Inside a robot's sealed hull, one part props the lid off the floor near the tail and steadies a 142 g gearmotor, which presses down with up to 330 N in a hard landing. From the hull's centre at axle height (x aft, z up, mm) the floor is at z −26.5, with M2.5 screws coming up at x 71 and 82, y ±22, and the lid's ribs are at z 26.5, with screws coming down at x 63 and 78, y ±22. The motor, 22 in diameter, lies across the hull with its axis at x 81.6, z 6, is held at its face, at y −37, by a bracket, has its weight about 42 mm from there toward +y, and slides in from the rear after this part is fixed; the battery's opening ends at x 58. Yearly need: 200.

The motor arrives from behind, so the cradle can't close round it. I make two C-shaped cheeks, open to the rear, at y ±22 where the screws are. Each is 7 mm thick, and two strips of 1.6 mm on the floor join them. Powder-printed PA12 gives this shape in one piece, electrically insulating and without a tool.

The mouth is 22.6 mm high, which leaves 0.3 mm above and below the motor. The bracket locates it; the cradle only stops it from swinging in a landing.

Windows lighten the cheeks and leave bars of 2.5 mm, but a rear upright of 9 mm. The cheeks don't share the 330 N equally: the motor swings about its bracket, so it meets the cheek at y 22 first, 59 mm from its face. That cheek takes up to 330 x 42 / 59 = 235 N. A rear upright of 2.5 mm would see 235 / (2.5 x 7) = 13 MPa. The load would act 3.1 mm inside its middle, and upright and top bar would share that bending: 235 x 3.1 / (2 x 7.3) = 50 MPa. Together that is 63 MPa, and printed PA12 breaks at about 48. So the lower window ends at x 77 in both cheeks, and the upright of 9 mm stands straight under the load, at 235 / (9 x 7) = 4 MPa. A drop test must prove it.

PA12 threads would wear, so eight holes of 3.5 mm take melted-in M2.5 inserts, four facing the floor and four the lid.

CAD program (CadQuery, mm):

```python
"""Rear cradle."""

import math
import cadquery as cq

PIVOT_X, PIVOT_Z = 103.5, 10.8
SIDES = (-1, 1)
INSERT_D, INSERT_L = 3.5, 4  # M2.5 heat-set insert
DECK = -26.5
PROP_Y, PROP_T = 22, 7  # the cheeks' distance from the middle, and their thickness
REAR_PROPS = (63, 78)
REAR_FEET = (71, 82)
RIB_Z = 26.5
MODULE = 0.8
SADDLE_BORE = 22.6
ARM_GEAR_TEETH = 30
ARM_PINION_TEETH = 26
ARM_MOTOR_Z = 6
ARM_MOTOR_X = PIVOT_X - math.sqrt((MODULE * (ARM_GEAR_TEETH + ARM_PINION_TEETH) / 2) ** 2 - (PIVOT_Z - ARM_MOTOR_Z) ** 2)


def drill(z, spots, depth):
    """Insert holes from height z; a negative depth goes down."""
    return cq.Workplane("XY", origin=(0, 0, z)).pushPoints(spots).circle(INSERT_D / 2).extrude(depth)


front, back, mouth_r = REAR_PROPS[0] - 3.5, REAR_FEET[1] + 4, SADDLE_BORE / 2
mouth_x = ARM_MOTOR_X - mouth_r
points = [(front, DECK), (back, DECK), (back, ARM_MOTOR_Z - mouth_r), (mouth_x, ARM_MOTOR_Z - mouth_r), (mouth_x, ARM_MOTOR_Z + mouth_r),
          (ARM_MOTOR_X, ARM_MOTOR_Z + mouth_r), (ARM_MOTOR_X, RIB_Z), (front, RIB_Z)]
cheek = (
    cq.Workplane("XZ")
    .polyline(points)
    .close()
    .extrude(PROP_T / 2, both=True)
    .edges("|Y")
    .filter(lambda e: abs(e.Center().x - mouth_x) < 0.01)
    .fillet(mouth_r - 0.5)
)

# The lower window ends 9 short of the back, so that the rear upright stands straight under the motor
for x0, x1, z0, z1 in [(front + 2.5, back - 9, DECK + 7, ARM_MOTOR_Z - mouth_r - 2.5), (front + 2.5, mouth_x - 2.5, -5, RIB_Z - 7)]:
    window = (
        cq.Workplane("XY")
        .box(x1 - x0, 2 * PROP_T, z1 - z0)
        .edges("|Y")
        .fillet(2)
        .translate(((x0 + x1) / 2, 0, (z0 + z1) / 2))
    )
    cheek = cheek.cut(window)

cradle = (
    cq.Workplane("XY", origin=(0, 0, DECK))
    .pushPoints([(front + 3.5, 0), (back - 3.5, 0)])
    .rect(7, 2 * PROP_Y)
    .extrude(1.6)
)
for s in SIDES:
    cradle = cradle.union(cheek.translate((0, s * PROP_Y, 0)))

cradle = cradle.cut(drill(DECK, [(x, s * PROP_Y) for x in REAR_FEET for s in SIDES], INSERT_L + 1))
cradle = cradle.cut(drill(RIB_Z, [(x, s * PROP_Y) for x in REAR_PROPS for s in SIDES], -(INSERT_L + 1)))

result = cradle
```
